Two half shells form a robot's forearm and carry its rubber hand; this is one of them, 400 a year, for indoor use with frequent knocks. Measured down from the elbow axis, the elbow's fork ends at 47 mm and continues as a tongue, 36 mm wide across the seam and 24 deep, to 65, with two M3 threads in each flank, 58 mm down and 6 mm before and behind the tube's axis; a 16 mm tube runs down the middle to 227, and the hand has a 36 mm bore from 172 to 232 and pushes sideways with up to 164 N at 220. When the elbow is folded, the upper arm comes to 18 mm in front of the tube's axis at 50 mm down, 20 at 76 and 39 at 98.

The shell is knocked about and needs a good surface, and 400 a year of one shape repay a mould. PC-ABS is tough enough. The half parts at its rim and has 1 degree of draft, 0.7 in the screws' wells.

The wall is 2.5 mm. The front is cut back to 15.5 mm at the top and 18.5 mm at 76 mm down, which stays about 2 mm clear of the folded upper arm.

Below 172 mm the shell narrows to a half-round stub of 35.8 mm diameter, on which the hand is bonded. Two ribs at 180 and 222 mm hold the tube. The lower one lies almost under the hand's push, so the load goes straight into the tube. Draft thins the rib to about 1.7 mm there: 164 / (16 × 1.7) = 6 MPa, where PC-ABS yields at some 50.

At the top, two bosses stand on the tongue's flank, and M3 screws go down drafted wells into it. There is also a 3.2 mm hole behind the tongue.

The part in CadQuery (millimetres):

```python
"""Forearm shell A."""

import math
import cadquery as cq

CLEAR_D = {2: 2.4, 2.5: 2.9, 2.9: 3.4, 3: 3.4, 4: 4.5, 5: 5.5}
SINK_D = {2: 4.4, 2.9: 6.4, 3: 6.2, 4: 7.6, 5: 10}
TONGUE = (36, 24)
SPINE_D = 16
SPINE_RIBS = (-180, -222)
FOREARM = ((-173, -23.5, 23.5, 23.5, 2), (-155, -24, 24, 24, 2), (-105, -28, 27, 28, 2), (-62, -31, 28, 30, 2.2), (-47.2, -30, 27, 30, 2.3))
FOREARM_RELIEF = ((15.5, -47.3), (18.5, -76), (30, -104))
FOREARM_HOLE = (-21, -55)
WRIST_Z = -172
STUB_D = 36
STUB_END = -232
COVER_WALL = 2.5
SEAM_GAP = 0.4
DRAFT = 1

BOLT_D, BOLT_GRIP = 3, 3
BOLT_SEAT = TONGUE[0] / 2 + 3
FOREARM_BOLTS = [(x, -58) for x in (-6, 6)]


def upward(d, z0, z1):
    """A cylinder about Z from z0 to z1."""
    return cq.Workplane("XY", origin=(0, 0, z0)).circle(d / 2).extrude(z1 - z0)


def tapered(corners, y0, y1):
    """Extrudes corners (x, z) from y0 to y1, with the mould's draft."""
    near = cq.Wire.makePolygon([cq.Vector(x, y0, z) for x, z in corners], close=True)
    inset = abs(y1 - y0) * math.tan(math.radians(DRAFT))
    far = near.offset2D(-inset, "intersection")[0].translate(cq.Vector(0, y1 - y0, 0))
    return cq.Workplane(obj=cq.Solid.makeLoft([near, far]))


def cones(d0, d1, start, end):
    """A cone at each bolt, from start to end above the seat."""
    cone = cq.Solid.makeCone(d0 / 2, d1 / 2, end - start, cq.Vector(0, start, 0), cq.Vector(0, 1, 0))
    return cq.Workplane("XY").pushPoints([(x, BOLT_SEAT, z) for x, z in FOREARM_BOLTS]).eachpoint(cone)


def oval(z, back, front, half, fullness):
    points = []
    for k in range(40):
        c, s = -math.cos(k * math.tau / 40), math.sin(k * math.tau / 40)
        reach = (abs(c) ** fullness + abs(s) ** fullness) ** (-1 / fullness)
        points.append(cq.Vector((front + back) / 2 + (front - back) / 2 * c * reach, half * s * reach, z))
    return cq.Wire.assembleEdges([cq.Edge.makeSpline(points, periodic=True, parameters=list(range(41)))])


def even(rows):
    """Rows at even steps, on curves through the given ones that never overshoot them."""
    steps = [math.hypot(b[0] - a[0], 2 * max(abs(v - u) for u, v in zip(a[1:4], b[1:4]))) for a, b in zip(rows, rows[1:])]
    rates = [[(v - u) / h for u, v in zip(a, b)] for a, b, h in zip(rows, rows[1:], steps)]
    slopes = [rates[0], *([2 * p * q / (p + q) if p * q > 0 else 0 for p, q in zip(a, b)] for a, b in zip(rates, rates[1:])), rates[-1]]
    out, count = [], max(round(sum(steps) / 14), 6)
    for i in range(count):
        s, k = i * sum(steps) / (count - 1), 0
        while k < len(steps) - 1 and s > steps[k]:
            s, k = s - steps[k], k + 1
        t, h = s / steps[k], steps[k]
        out.append([(1 + 2 * t) * (1 - t) ** 2 * a + t * (1 - t) ** 2 * h * p + t * t * (3 - 2 * t) * b + t * t * (t - 1) * h * q
                    for a, b, p, q in zip(rows[k], rows[k + 1], slopes[k], slopes[k + 1])])
    return out


def skin(rows, wall=0, open_ends=False):
    """A smooth solid through the rows; with a wall, the room inside it."""
    low, high, end = rows[0][0], rows[-1][0], -0.5 if open_ends else wall
    inner = [(low + end + (z - low) * (1 - 2 * end / (high - low)), back + min(wall, half / 4), front - min(wall, half / 4),
              half - min(wall, half / 4), fullness) for z, back, front, half, fullness in rows]
    return cq.Workplane(obj=cq.Solid.makeLoft([oval(*row) for row in even(inner)]))


def forearm_side(end, wall=0):
    return [(-40, FOREARM_RELIEF[0][1] - wall), *[(x - wall, z - wall * (k == 0)) for k, (x, z) in enumerate(FOREARM_RELIEF)], (40, end), (-40, end)]


def forearm_form():
    """Half of the forearm's outside, with the stub that the hand goes over."""
    wrist = (
        cq.Workplane("XZ")
        .polyline([(0, WRIST_Z - 0.9), (40, WRIST_Z + 1.1), (40, STUB_END), (0, STUB_END)])
        .close()
        .revolve(360, (0, 0, 0), (0, 1, 0))
    )
    return (
        skin(FOREARM)
        .cut(wrist)
        .union(upward(STUB_D - 0.2, STUB_END, WRIST_Z + 5))
        .intersect(tapered(forearm_side(STUB_END + 3), SEAM_GAP / 2, SEAM_GAP / 2 + 40))
        # Moulded counterbores, with draft.
        .cut(cones(SINK_D[BOLT_D], SINK_D[BOLT_D] + 1.5, 0, 60))
    )


def make_forearm_shell_a():
    wide, long = (size / 2 + 0.2 for size in TONGUE)
    room = (
        skin(FOREARM, COVER_WALL, open_ends=True)
        .intersect(tapered(forearm_side(WRIST_Z + COVER_WALL, COVER_WALL), -1, 39))
        .cut(cones(9.8, 10.4, -BOLT_GRIP, 12))
        .union(upward(STUB_D - 6, STUB_END, WRIST_Z + 5))
    )
    for z in SPINE_RIBS:
        rib = [(-STUB_D, z - 1.1), (STUB_D, z - 1.1), (STUB_D, z + 1.1), (-STUB_D, z + 1.1)]
        room = room.cut(tapered(rib, STUB_D / 2, -1))
    room = room.union(upward(SPINE_D, STUB_END, WRIST_Z))

    slot_z = FOREARM_RELIEF[0][1] - 4
    slot = (
        cq.Workplane("XY", origin=(0, 0, slot_z))
        .polyline([(long + 0.4, -1), (long, wide), (-long, wide), (-long - 0.4, -1)])
        .close()
        .extrude(-slot_z)
    )
    room = room.union(slot)

    screw_holes = (
        cq.Workplane("XZ", origin=(0, BOLT_SEAT, 0))
        .pushPoints(FOREARM_BOLTS)
        .circle(CLEAR_D[BOLT_D] / 2)
        .extrude(BOLT_GRIP)
    )
    side_hole = cq.Workplane("XZ").center(*FOREARM_HOLE).circle(3.2 / 2).extrude(-40)
    return forearm_form().cut(room).cut(screw_holes).cut(side_hole)


result = make_forearm_shell_a()
```
